- Clamps a loose pipe flange onto a valve's flange. Four share the work.
- Datum: the valve flange's face and the bore axis. An M8 thread, 12 mm deep, lies at a radius of 72.5 mm; the face is flat out to 82 mm.
- The pipe flange is 130 mm in diameter, and its back is 15.9 mm above the datum face. A ring groove in the back, 115 to 125 mm in diameter, has its floor at 13.9 mm.
- Between the flanges lies a split ring, 128 mm in diameter, which must be free to open by 2 mm all round.
- Pipework pulls with 2,500 N, 625 N on each clamp.
- Outside the vacuum; bake-out at 200 °C.
- 4,000 a year.

Every feature except the bolt hole shows in side view, so one extruded profile, sawn into 16 mm lengths, gives the whole shape. A die pays at 4,000 a year, and aluminium is strong enough.

The foot stands on the valve flange from a radius of 66 mm, which leaves the split ring its 2 mm, out to 82 mm, where the flat ends. The toe reaches into the groove from 58 to 61.5 mm. Behind it the arm clears the pipe flange's back by 0.6 mm, so only the toe presses.

The arm is 7.5 mm deep. A pull of 625 N, 6.25 mm from its root, bends it at 625 × 6.25 / 150 = 26 MPa.

A 9 mm hole takes the M8 bolt. At 24 mm high, the claw lets a 35 mm bolt with a washer reach 9.4 mm into the thread, short of its end.

The model, in build123d:

```python
"""Claw."""

from build123d import *

CLEAR = {2: 2.4, 3: 3.4, 4: 4.5, 6: 6.6, 8: 9}
EDGE = 0.5
BOLT_CIRCLE = 145
WEB = 3.9
OUTER_RING_D = 128
K_T = 12
CLAW_GROOVE = (115, 125)
CLAW_DEPTH = 2
CLAW_W, CLAW_H, CLAW_HEEL, RING_GIVE = 16, 24, 82, 2  # RING_GIVE leaves the split ring room to open
CUT = Mode.SUBTRACT


def disc(d, z0, z1, mode=Mode.ADD):
    with Locations((0, 0, (z0 + z1) / 2)):
        Cylinder(d / 2, abs(z1 - z0), mode=mode)


def claw_profile():
    """x runs outward from the bolt, y up from the valve's flange."""
    nose, toe, side, heel = (r - BOLT_CIRCLE / 2 for r in (CLAW_GROOVE[0] / 2 + 0.5, CLAW_GROOVE[1] / 2 - 1, OUTER_RING_D / 2 + RING_GIVE, CLAW_HEEL))
    grip, throat = WEB + K_T - CLAW_DEPTH, WEB + K_T + 0.6
    with BuildSketch() as s:
        Polygon((side, 0), (heel, 0), (heel, CLAW_H), (nose + 4, CLAW_H), (nose, CLAW_H - 4), (nose, grip),
                (toe, grip), (toe, throat), (side, throat), align=None)
        fillet(s.vertices(), EDGE)
    return s.sketch


with BuildPart() as p:
    extrude(claw_profile(), CLAW_W / 2, both=True)
    with Locations(Rot(-90, 0, 0)):
        disc(CLEAR[8], 0, CLAW_H, CUT)

result = p.part
```
